The visible tongue of a frog robot is a pair of light blades, one above the other, that jab at opponents. It should look like a lattice tapering to the tip. This is one blade; the same piece must serve above and below. Two a year.

Datum: centre of the arm's front face, y forward.
- The front face is 40 mm wide, with two M3 through holes on its centre line, 9 mm to each side. Both blades are held there.
- The blades' outer faces lie 9 mm above and below the datum.
- Reach 70 to 90 mm from the face; no wider than 46 mm.
- The tip takes 7 N up or down before the aiming servo yields, and may hit one blade alone.
- No sharp point: people handle the robot.
- The aiming servo is small, so grams count.

Seven newtons on the tip of one blade decide how narrow the necks may be. I cut the lattice as three shrinking diamonds, 41, 32 and 22 mm wide, each with a round hole. The neck after the first is 13 mm wide and about 43 mm from the tip: 7 x 43 = 300 N mm, roughly 60 MPa in 1.5 mm sheet. The rear of the first hole works harder: 18 mm of sheet is left beside it, 66 mm from the tip, so 7 x 66 = 460 N mm and roughly 68 MPa. 5052-H32 yields at 190, and it takes the bend that the root needs.

That bend turns a 40 mm wide flange across the arm's front face. It runs 5 mm past the centre line, so the two M3 holes lie on that line. Turn a second blade over, and its flange lies on the first with the same two screws through both. One laser-cut piece then serves above and below.

The tip is rounded to 7 mm radius and lies 79 mm from the face.

CAD program (build123d, mm):

```python
"""Tongue blade. Three shrinking diamonds; the lower blade is the upper one turned over.

Drawn as the lower one: z = 0 is its outer face, and the centre line of the arm's front face is at z = 9.
"""

from build123d import *

THIN = 1.5
M3_CLEAR = 3.4
HORN_FACE = 18.5
LINK_OUT = HORN_FACE + THIN
BLADE_GAP = 18
BLADE_SCREW_X = 9
DIAMONDS = [(19, 21, 17), (49, 16.5, 14), (70, 11.5, 9.5)]  # distance from the root, half width, hole


def outline(*points, mode=Mode.ADD):
    """A polygon in the sketch at hand; a third number rounds that corner."""
    with BuildSketch() as shape:
        Polygon(*[p[:2] for p in points], align=None)
        for x, y, r in (p for p in points if len(p) == 3):
            fillet(shape.vertices().sort_by_distance((x, y, 0))[0], r)
    add(shape.sketch, mode=mode)


def both_sides(*points):
    """The right half of an outline, followed by its mirror image."""
    return [*points, *[(-p[0], *p[1:]) for p in reversed(points) if p[0]]]


def holes(d, *centres):
    with Locations(*centres):
        Circle(d / 2, mode=Mode.SUBTRACT)


def fold(face, at, toward, width, angle=90, t=THIN):
    """Adds a bend to the sheet drawn on the plane `face`, at the edge whose middle is `at` and which
    looks `toward` (degrees). Gives the flange's plane: x along the bend, y away from it."""
    root, up = face.from_local_coords(at), face.z_dir
    out = face.x_dir.rotate(Axis((0, 0, 0), up), toward)
    along = out.cross(up)
    centre = root + up * (2 * t if angle > 0 else -t)
    with BuildSketch(Plane(root + up * t / 2, along, out)) as section:
        Rectangle(width, t)
    revolve(section.sketch, Axis(centre, along if angle > 0 else -along), abs(angle))
    turn = Axis((0, 0, 0), along)
    return Plane(centre + (root - centre).rotate(turn, angle), along, up.rotate(turn, angle))


def flange(width, length, r=2):
    """A plain flange with round corners, in a sketch on the plane that fold gives."""
    outline(*both_sides((width / 2, 0), (width / 2, length, r)))


(y1, w1, _), (y2, w2, _), (y3, w3, _) = DIAMONDS
edge = [(LINK_OUT, 2 * THIN), (LINK_OUT, 2 * THIN + 2, 2), (14, y1 - 7, 1), (w1, y1, 1), (6.5, (y1 + w1 + y2 - w2) / 2, 1), (w2, y2, 1),
        (5, (y2 + w2 + y3 - w3) / 2, 1), (w3, y3, 1), (0, y3 + w3 + 0.5, 7)]
with BuildPart() as blade:
    with BuildSketch():
        outline(*both_sides(*edge))
        for y, _, d in DIAMONDS:
            holes(d, (0, y))
    extrude(amount=THIN)
    with BuildSketch(fold(Plane.XY, (0, 2 * THIN), -90, 2 * LINK_OUT)):
        flange(2 * LINK_OUT, BLADE_GAP / 2 + 2)
        holes(M3_CLEAR, *[(s * BLADE_SCREW_X, BLADE_GAP / 2 - 2 * THIN) for s in (1, -1)])
    extrude(amount=THIN)

result = blade.part
```
